Housing that joins a robot's upper arm to its rolling forearm.
- Datum: crossing of axis 3 (y, toward the upper arm) and axis 4 (z, toward the forearm).
- Two like gear units, seated at y 94 and z 82: 113 mm spigot, eleven M5 every 30° on a 122 mm circle, none at the motor, and a 135 mm rim with an O-ring.
- Their 51 mm motors lie 41 mm off axis: the first at x 37, z −17, back to y −80; the second at x −41, back to z −38.
- The upper arm turns from y 117, the forearm (142 mm round) from z 133.
- The first unit's end stop stands on its flange from y 111, and reaches out to 76 mm radius.
- A cable bundle enters along axis 3, 19 mm across, and leaves along axis 4, 15 mm across; axis 4 turns ±270°; the second unit's cable tube runs from z 49 to 143.
- Loads: 289 N·m peak at axis 3; 12.6 kN at 66 mm radius when its stop is hit.
- The whole 117 kg arm is lifted here.
- Hosed down; motors and cables need access. 150 a year.

Axis 2 has to lift this piece, so it is A356, and its closed, rounded shape round two crossing drives suits sand casting with cores. The two motors pass each other on opposite sides of the centre, and the cables go between them.

Rings 18 mm thick carry the gear units' M5 threads. The front cone has 6 mm walls behind its ring and 3.5 mm round the second unit's pocket, and ends at z 131, 2 mm from the forearm. In the corner between that pocket and the cover, on the −x side above z 64, a solid casting would be some 40 mm thick. It would be likely to shrink porous there, beside a bore that must seal, and it would be dead weight on axis 2. So this corner is cored out from the open side, from z 70 up and as far in as y −30, which saves about 0.15 kg. That leaves 6 mm round the pocket, a 12 mm rim under the cover for its seal, and a floor at least 6 mm thick, which ties the ring to the side wall.

The cable bundle decides the long nose. It must turn a corner and then twist by 270° each way, so I let it turn at z −98, between two clips on a rib. From the second clip to the far end of the tube it has 98 + 143 = 241 mm to twist in.

The side away from the upper arm is open at y −74 for motors, plugs and clips. Three M6 threads hold a cover, which must be domed, as one motor reaches y −80. A boss in the nose has an M12 thread for a lifting eye; 117 kg is 1.15 kN. The forged collar of a DIN 580 M12 eye is nominally 30 mm wide, and in a sunk seat of that width it may jam before it bears. So the seat is 33 mm wide, which leaves 1.5 mm all round, and the boss is 40 mm wide at its foot; it narrows to 24 mm at its top, where a motor's cable passes. No arm may be lifted by an eye that does not lie flat on its seat.

CAD program (CadQuery, mm):

```python
"""Elbow."""

import math
import cadquery as cq

SIDE_OFFSET = 50
CHAMFER = 0.5
PITCH = {5: 0.8, 6: 1, 12: 1.75}
RIM_LEAD = (1, 30)
DRAFT = 1.5
ALLOY_WALL = 6
BARREL_END = 165
ELBOW_HUB_R = 88
CLIP_D = 19
CLIP_REACH, CLIP_BAND = {15: 15.5, 19: 17.5, 25: 20.5}, (12, 1.4)  # by size: from a clip's loop to its screw; its band
ELBOW_RIM, ELBOW_FRONT, ELBOW_FRONT_R = -74, 131, 71
ELBOW_END = BARREL_END - SIDE_OFFSET
ELBOW_OUTLINE = ((-70, -175, 50), (14, -175, 50), (40, -112, 80), (97, -30, 70), (72, 33, 50), (2, 71, 14), (-9, 125, 10), (-98, 123, 24), (-101, -14, 90), (-83, -72, 80))
ELBOW_ROWS = ((ELBOW_RIM, ELBOW_OUTLINE),
              (-30, ((-75, -177, 52), (17, -177, 50), (42, -112, 80), (99, -30, 70), (73, 34, 50), (8, 71, 14), (-9, 120, 10), (-80, 116, 24), (-102, -14, 90), (-88, -72, 80))),
              (15, ((-72, -165, 48), (14, -165, 48), (40, -105, 80), (90, -30, 70), (66, 30, 50), (8, 66, 14), (-9, 105, 10), (-62, 100, 24), (-90, -14, 90), (-81, -72, 80))),
              (55, ((-40, -80, 20), (5, -85, 20), (28, -60, 30), (60, -22, 30), (48, 24, 30), (8, 50, 10), (-6, 70, 6), (-40, 66, 16), (-64, -5, 40), (-56, -40, 30))))
ELBOW_BARREL = ((55, -68), (88, -56), (97, -30), (94, 90), (ELBOW_HUB_R, ELBOW_END))  # radius, y
ELBOW_CONE = ((20, 91, 73.5), (ELBOW_FRONT, ELBOW_FRONT_R, ELBOW_FRONT_R))  # z, half height, half width
ELBOW_SCREWS = ((-85, 2), (36, 29), (28, -117))
ELBOW_OPENING = ((-58, -162, 35), (2, -162, 35), (19, -104, 40), (82, -30, 45), (58, 12, 25), (20, 16, 12), (-6, 52, 12), (-74, 52, 14), (-72, -14, 60), (-69, -72, 80))
ELBOW_ROOM = ((-66, ((-65, -170, 45), (9, -170, 45), (35, -110, 80), (92, -30, 62), (67, 28, 40), (0, 58, 14), (-92, 58, 14), (-95, -14, 80), (-78, -72, 80))),
              (-30, ((-70, -171, 47), (12, -171, 45), (37, -110, 80), (93, -30, 62), (68, 29, 40), (4, 58, 14), (-82, 58, 14), (-96, -14, 80), (-83, -72, 80))),
              (13, ((-67, -158, 43), (9, -158, 43), (35, -103, 80), (84, -30, 62), (61, 25, 40), (4, 58, 14), (-66, 58, 14), (-84, -14, 80), (-76, -72, 80))),
              (48, ((-38, -84, 18), (4, -88, 18), (26, -60, 30), (58, -22, 30), (46, 22, 26), (6, 48, 10), (-40, 50, 10), (-62, -5, 40), (-54, -42, 30))))
ELBOW_BARREL_ROOM = ((52, -62), (83, -51), (91, -28), (88, 76))
ELBOW_CORNER = ((ELBOW_RIM, ((-87, 70, 4), (-30, 70, 4), (-30, 111, 4), (-86, 111, 12))),  # it leaves a 12 mm rim for the cover's seal
                (-30, ((-81.5, 72, 4), (-40, 72, 4), (-40, 109, 4), (-75, 109, 18))))
ELBOW_FLANGE, ELBOW_COLLAR, UNIT_3_Y, UNIT_3_TURN, UNIT_4_Z = 14, 8, 94, 25, 82
ELBOW_CLIP_Z, ELBOW_CLIP_X, ELBOW_RIB, FORE_CLIP_D = -98, -48, (72, 12), 15  # the harness turns between two clips on a rib in the nose; the second lies on axis 4
EYE_AT, EYE_SEAT, EYE_THREAD, EYE_BOSS = (-28, -24, -178), (33, 4.5), (12, 21), (20, 12, 39)  # takes a lifting eye DIN 580 M12, whose collar is 30 wide; the boss's radii and height

# The gear unit and its motor
MOTOR_D, MODULE, PINION_TEETH, GEAR_TEETH = 51, 0.7, 18, 99
CASE_D, POCKET_D = 113, 135
MOUNT = (5, 30, 61)  # thread, length, radius
RING = 18  # the link's wall that carries it
DISTANCE = MODULE * (PINION_TEETH + GEAR_TEETH) / 2
MOUNT_ANGLES = tuple(range(30, 360, 30))

TURN = math.radians(UNIT_3_TURN)
UNIT_3 = cq.Plane(origin=(0, UNIT_3_Y, 0), xDir=(math.cos(TURN), 0, -math.sin(TURN)), normal=(0, 1, 0))
UNIT_4 = cq.Plane(origin=(0, 0, UNIT_4_Z), xDir=(-1, 0, 0), normal=(0, 0, 1))
ELBOW_CLIP_Y = FORE_CLIP_D / 2 + CLIP_BAND[1]


def polar(radius, angle):
    return radius * math.cos(math.radians(angle)), radius * math.sin(math.radians(angle))


def around(radius, angles):
    return [polar(radius, angle) for angle in angles]


def lean(length):
    """What the draft takes over that length."""
    return abs(length) * math.tan(math.radians(DRAFT))


def at_y(y):
    """The plane across y, with x and z as its coordinates; it looks along -y."""
    return cq.Workplane("XZ", origin=(0, y, 0))


def outline(workplane, corners):
    """A closed outline from corners (u, v, radius)."""
    points, arcs = [cq.Vector(*c[:2]) for c in corners], []
    for k, corner in enumerate(points):
        radius = corners[k][2] if len(corners[k]) > 2 else 0
        back = (points[k - 1] - corner).normalized()
        on = (points[(k + 1) % len(points)] - corner).normalized()
        if radius:
            half_angle = back.getAngle(on) / 2
            reach = radius / math.tan(half_angle)
            middle = corner + (back + on).normalized() * (radius * (1 / math.sin(half_angle) - 1))
            arcs.append((corner + back * reach, middle, corner + on * reach))
        else:
            arcs.append((corner, None, corner))
    wire = workplane.moveTo(arcs[0][0].x, arcs[0][0].y)
    for k, (start, middle, end) in enumerate(arcs):
        if k:
            wire = wire.lineTo(start.x, start.y)
        if middle:
            wire = wire.threePointArc((middle.x, middle.y), (end.x, end.y))
    return wire.close()


def loft_rows(rows, ruled=False):
    wires = [outline(at_y(y), corners).val() for y, corners in rows]
    return cq.Workplane(obj=cq.Solid.makeLoft(wires, ruled))


def loft_cone(wall=0):
    wires = [cq.Workplane("XY", origin=(0, 0, z)).ellipse(high - wall, wide - wall).val() for z, high, wide in ELBOW_CONE]
    return cq.Workplane(obj=cq.Solid.makeLoft(wires))


def half(*corners):
    """A body that is round about z, from corners (radius, z) or (radius, z, fillet) of its half section."""
    return outline(cq.Workplane("XZ"), corners).revolve(360, (0, 0, 0), (0, 1, 0)).val()


def barrel(profile):
    """A body that is round about y, from radius and y; its corners are rounded."""
    corners = ((0, profile[0][1]), *((r, y, 25) for r, y in profile[:-1]), profile[-1], (0, profile[-1][1]))
    return outline(cq.Workplane("XY"), corners).revolve(360, (0, 0, 0), (0, 1, 0))


def tapped(workplane, at, d, depth):
    """Tapped holes that go down from the workplane."""
    core = round(d - PITCH[d] + 0.001, 1)
    drilled = depth + 3 * PITCH[d]
    tool = half((0, 0), (d / 2, 0), (d / 2, -depth), (core / 2, -depth), (core / 2, -drilled), (0, -drilled - 0.3 * core))
    return workplane.pushPoints(at).eachpoint(lambda place: tool.moved(place), True)


def elbow_skin():
    return loft_rows(ELBOW_ROWS).union(barrel(ELBOW_BARREL)).union(loft_cone())


def elbow_room():
    """Round both motors, and the nose in which their cables turn."""
    ring = UNIT_4_Z - RING
    room = loft_rows(ELBOW_ROOM).union(barrel(ELBOW_BARREL_ROOM)).union(loft_cone(ALLOY_WALL))
    room = room.intersect(
        cq.Workplane("XY", origin=(0, ELBOW_RIM + ELBOW_FLANGE, ring - 400)).box(400, 400, 400, centered=(True, False, False))
    )
    for x, z in ELBOW_SCREWS:
        room = room.cut(cq.Workplane(obj=cq.Solid.makeCone(9.5, 8.5, 23, cq.Vector(x, ELBOW_RIM, z), cq.Vector(0, 1, 0))))
    rib = (
        cq.Workplane("XZ", origin=(ELBOW_CLIP_X / 2, ELBOW_CLIP_Y, ELBOW_CLIP_Z))
        .rect(*ELBOW_RIB)
        .extrude(-45)
        .edges("|Y")
        .fillet(3)
    )
    boss = cq.Workplane(obj=cq.Solid.makeCone(*EYE_BOSS, cq.Vector(*EYE_AT), cq.Vector(0, 0, 1)))
    opening = outline(at_y(ELBOW_RIM), ELBOW_OPENING).extrude(-(ELBOW_FLANGE + 1))
    return room.cut(rib).cut(boss).union(opening)


def elbow_pocket():
    """Round gear unit 3, with the collar in which its O-ring seals."""
    r, collar, depth = ELBOW_HUB_R - 7, POCKET_D / 2 + 4, ELBOW_END - UNIT_3_Y
    pocket = half((0, ELBOW_COLLAR), (collar, ELBOW_COLLAR), (collar + 1, 0, 2), (r - lean(depth), 0, 3), (r, depth), (0, depth))
    return cq.Workplane(obj=pocket.moved(UNIT_3.location))


def elbow_corner():
    """Cored out between the cover and the pocket of gear unit 4, which keeps a wall round it."""
    wall = cq.Workplane("XY").circle(POCKET_D / 2 + ALLOY_WALL).extrude(ELBOW_FRONT, both=True)
    return loft_rows(ELBOW_CORNER, ruled=True).cut(wall)


def cut_seat(body, frame, depth):
    """In the link that carries a gear unit: its pocket, its pilot bore, room for its motor, and its threads."""
    r, (lead, angle) = POCKET_D / 2, RIM_LEAD
    pocket = half((0, 0), (r, 0), (r, depth - lead / math.tan(math.radians(angle))), (r + lead, depth), (0, depth))
    r = CASE_D / 2
    bore = half((0, 0), (r + CHAMFER, 0), (r, -CHAMFER), (r, -RING), (0, -RING))
    motor = cq.Workplane(frame).center(DISTANCE, 0).circle((MOTOR_D + 1.5) / 2).extrude(-RING)
    threads = tapped(cq.Workplane(frame), around(MOUNT[2], MOUNT_ANGLES), MOUNT[0], RING + round(2.1 * PITCH[MOUNT[0]], 1))
    return (
        body.cut(cq.Workplane(obj=pocket.moved(frame.location)))
        .cut(cq.Workplane(obj=bore.moved(frame.location)))
        .cut(motor)
        .cut(threads)
    )


elbow = elbow_skin().cut(elbow_room()).cut(elbow_pocket()).cut(elbow_corner())

# For gear unit 3, for gear unit 4, and for the cover, the lifting eye and the harness clips
elbow = cut_seat(elbow, UNIT_3, ELBOW_COLLAR)
elbow = cut_seat(elbow, UNIT_4, ELBOW_FRONT - UNIT_4_Z)
elbow = elbow.cut(tapped(at_y(ELBOW_RIM), ELBOW_SCREWS, 6, 14))

eye = cq.Plane(origin=EYE_AT, xDir=(1, 0, 0), normal=(0, 0, -1))
elbow = elbow.cut(cq.Workplane(eye).circle(EYE_SEAT[0] / 2).extrude(-EYE_SEAT[1]))
elbow = elbow.cut(tapped(cq.Workplane(eye), [(0, 0)], EYE_THREAD[0], EYE_SEAT[1] + EYE_THREAD[1]))

clip_screws = [(ELBOW_CLIP_X + CLIP_REACH[CLIP_D], ELBOW_CLIP_Z), (-CLIP_REACH[FORE_CLIP_D], ELBOW_CLIP_Z)]
elbow = elbow.cut(tapped(at_y(ELBOW_CLIP_Y), clip_screws, 5, 9))

result = elbow
```
